Wanted: a cover that protects and cools the speed controller on each arm of a six-rotor drone, 900 a year. It stands on a flat floor plate 90 x 58 mm; take the middle of that plate's inner edge as datum, x outward. Four M4 screws, driven from above, pass through the plate at x = 21 and 61, y = ±24.5, into clamps on the arm. The board, 81 x 38 mm, is centred at x = 45 with its underside 11 above the plate, its transistors reach 16, and it is potted in. Three motor plugs with 7 mm sleeves enter from the outer end at y = −11, 0 and 11, 7 above the plate, through rubber bushings for 9 mm holes. It passes 1.8 kW in hover, in rotor downwash and rain; blades sweep 50 above the plate, and the motor's rim stands at x = 111.

Heat decides the material: the transistors touch the ceiling, and the downwash strikes its other side. I mill the housing from 6061 and anodise it. At 900 a year a casting die could be argued for, but milling gives a flat ceiling without one.

The pocket is 84 x 40 x 16 mm, so the board drops in with 1 to 1.5 mm round it and its transistors meet the top. Its 4.2 mm corners suit an 8 mm cutter. Five grooves, 4 wide and 4 deep, leave six ribs of 3 mm, and 2.5 mm of ceiling under the grooves. The whole stands 22.5 mm high, well under the blades.

The side walls are 9 mm thick because the screws run through them, with 2.25 mm of metal on each side of a 4.5 mm hole. Outside the ribs the top is cut down by 4 mm to seat the screw heads. The end walls are 3 mm, and the outer one has three 9 mm holes for the bushings.

The model, in CadQuery:

```python
"""Controller housing."""

import cadquery as cq

SIDES = (1, -1)
CLEAR = {3: 3.4, 4: 4.5, 5: 5.5, 6: 6.5, 8: 8.5, 10: 10.5}
CLAMP_BOLT = 24.5
ESC_LENGTH = 90
ESC_HALF = 29
ESC_CORNER = 6
ESC_HEIGHT = 22.5
ESC_FIN = 4
ESC_POCKET = (84, 40, 16, 4.2)  # length, width, depth, corner
ESC_GROOVES = [-14, -7, 0, 7, 14]
ESC_GROOVE_W, ESC_RIB_HALF = 4, 19
ESC_CLAMPS = (21, 61)
PHASE_Y = (-11, 0, 11)
PHASE_Z = 7
PHASE_HOLE = 9

ESC_SCREWS = [(x, s * CLAMP_BOLT) for x in ESC_CLAMPS for s in SIDES]

esc_pocket = (
    cq.Workplane("XY", origin=(ESC_LENGTH / 2, 0, 0))
    .box(*ESC_POCKET[:3], centered=(True, True, False))
    .edges("|Z")
    .fillet(ESC_POCKET[3])
)

grooves = (
    cq.Workplane("XY", origin=(ESC_LENGTH / 2, 0, ESC_HEIGHT))
    .pushPoints([(0, y) for y in ESC_GROOVES])
    .rect(ESC_LENGTH, ESC_GROOVE_W)
    .pushPoints([(0, s * ESC_HALF) for s in SIDES])
    .rect(ESC_LENGTH, 2 * (ESC_HALF - ESC_RIB_HALF))
    .extrude(-ESC_FIN)
)

screw_holes = (
    cq.Workplane("XY")
    .pushPoints(ESC_SCREWS)
    .circle(CLEAR[4] / 2)
    .extrude(ESC_HEIGHT)
)

phase_holes = (
    cq.Workplane("YZ", origin=(ESC_LENGTH, 0, PHASE_Z))
    .pushPoints([(y, 0) for y in PHASE_Y])
    .circle(PHASE_HOLE / 2)
    .extrude(-6)
)

housing = (
    cq.Workplane("XY")
    .box(ESC_LENGTH, 2 * ESC_HALF, ESC_HEIGHT, centered=(False, True, False))
    .edges("|Z")
    .fillet(ESC_CORNER)
    .cut(esc_pocket)
    .cut(grooves)
    .cut(screw_holes)
    .cut(phase_holes)
)

result = housing
```
